The vise's jaw board needs a bar at its lower end that runs through the leg, stops the board turning, and holds a 10 mm steel pin against the leg's front face as a fulcrum.

Take the jaw board's back face and the bar's centre line as datum. The board is 60 mm thick. Its notch is 25.2 mm wide, with its roof 28 mm above the line and open below; the roof's corners have a 6 mm radius. Two 12 mm cross holes pass through board and notch, 18 mm in and 10 mm up, and 42 mm in and 10 mm down. The leg's mortise is 26 x 74 mm with 6.5 mm corner radii, centred on the line, and 90 mm deep.

The jaw opens to 204 mm; the bar must still be 50 mm into the leg. The pin must suit gaps from 12 to 204 mm in steps of 13 mm or less, its centre 5 mm ahead of the leg. It carries 4.6 kN. The board tips 1.3 degrees about a point 407 mm above the line and 30 mm in, and can drop 0.5 mm. Behind the board, 300 mm is clear. Sixty a year.

A 25 x 56 mm oak bar suits the notch, with 0.5 mm of play each side in the mortise and 9 mm above and below. The far end is 290 mm from the tipping point, so it moves 290 x tan 1.3° = 6.6 mm, plus the 0.5 mm drop, and still runs clear.

It is 320 mm long: 60 in the board and 260 behind it, which leaves 56 mm in the leg at full opening.

Seventeen 10.5 mm holes step by 12 mm. In one row they would leave only 1.5 mm of wood between them, so they alternate 11 mm above and below the line. That leaves 13.5 mm between neighbours in a row. The pin presses the oak at 4,600 / (10 x 25) = 18 MPa, along the grain.

The bar is glued into the notch and pegged through two 12 mm holes. It is sawn from moulded stock and drilled on the router.

The model, in CadQuery:

```python
"""Guide."""

import cadquery as cq

DOWEL_D = 12
CHOP_T = 60
POCKET_R = 6
GUIDE_T = 25
GUIDE_H = 56
GUIDE_L = 320
GUIDE_PEGS = [(-CHOP_T / 2 + way * 12, way * 10) for way in (1, -1)]  # from the chop's back and the guide's middle
PIN_D = 10
PIN_HOLE_D, PIN_STEP, PIN_ROW = 10.5, 12, 11
GAP, OPENING = 12, 204
PIN_HOLES = [(gap - PIN_D / 2, -PIN_ROW * (-1) ** k) for k, gap in enumerate(range(GAP, OPENING + 1, PIN_STEP))]

guide = (
    cq.Workplane("XZ", origin=(0, -CHOP_T, 0))
    .rect(GUIDE_T, GUIDE_H)
    .extrude(-GUIDE_L)
    .edges("|Y")
    .fillet(POCKET_R)
)
pin_holes = cq.Workplane("YZ").pushPoints(PIN_HOLES).circle(PIN_HOLE_D / 2).extrude(GUIDE_T, both=True)
peg_holes = cq.Workplane("YZ").pushPoints(GUIDE_PEGS).circle(DOWEL_D / 2).extrude(GUIDE_T, both=True)

result = guide.cut(pin_holes).cut(peg_holes)
```
